- What the angler's thumb and fingers hold on a reel handle: round, 30 to 40 mm across, soft, sure when wet.
- Datum: the 15 mm flange it stands on. It is glued over an 11 mm sleeve that ends 22 mm up.
- A 21 mm metal ring closes the top, seated on the sleeve's end. Its skirt, 13.2 mm across, reaches 2.5 mm down round the sleeve. The grip should press back on the ring, to keep the ring's screw taut.
- Widest line level with the upper bearing, which lies 12 to 14.5 mm up.
- At most 2 g, since each gram needs more than a gram of counterweight.
- 60 N at worst, sun, salt water, sunscreen.
- Black. 30,000 a year.

The 2 g limit rules out solid rubber: this shape holds about 14 cm³. Closed-cell EVA foam at 120 kg/m³ makes it 1.7 g, takes up little water and feels warm.

It is a flattened ball, 35 mm across at 14.4 mm up, running in to 15 mm at the flange and 21.5 mm under the ring. It is pressed in a two-part mould that parts at the widest line, so each half draws freely and the flash is easy to trim.

The bore is 11.15 mm at its narrow upper end and widens by 0.5° a side toward the flange, which lets the mould's core out and helps the grip over the glued sleeve. A 13.3 mm pocket, 3 mm deep, takes the ring's skirt.

The free height is 22.4 mm, so the ring squeezes the foam by 0.4 mm, and that pressure keeps the screw taut.

CAD program (CadQuery, mm):

```python
"""Grip. A flattened ball of moulded EVA foam, at its free length; origin on the face that meets the flange."""

from math import radians, tan
import cadquery as cq

CORE_L = 30
CORE_D = 11
FLANGE_D = 15
FLANGE_Z = 8
GRIP_D, GRIP_TOP_D, GRIP_CROWN = 35, 21.5, 8
PLAY = 0.1  # between core, grip and cap ring
NIP = 0.4  # the cap ring sinks so far into the foam, which keeps the cap screw taut
GRIP_DRAFT = 0.5  # the bore widens toward the flange
GRIP_BORE = CORE_D + PLAY
GRIP_H = CORE_L - FLANGE_Z + NIP
SKIRT_D, SKIRT_H = 13.2, 2.5  # centres the ring on the core

widest, mouth = (GRIP_D / 2, GRIP_H - GRIP_CROWN), (GRIP_BORE / 2 + GRIP_H * tan(radians(GRIP_DRAFT)), 0)


def arc_radius(dx, dy):
    """Radius of an arc that is upright at the widest point and ends dx further in, dy above or below."""
    return (dx**2 + dy**2) / (2 * dx)


underside_r = arc_radius((GRIP_D - FLANGE_D) / 2, widest[1])
crown_r = arc_radius((GRIP_D - GRIP_TOP_D) / 2, GRIP_CROWN)

grip = (
    cq.Workplane("XZ")
    .moveTo(*mouth)
    .lineTo(FLANGE_D / 2, 0)
    .radiusArc(widest, -underside_r)  # underside
    .radiusArc((GRIP_TOP_D / 2, GRIP_H), -crown_r)
    .lineTo(GRIP_BORE / 2, GRIP_H)
    .close()
    .revolve(360, (0, 0, 0), (0, 1, 0))
    .faces(">Z")
    .workplane()
    .hole(SKIRT_D + PLAY, SKIRT_H + NIP + PLAY)
)

result = grip
```
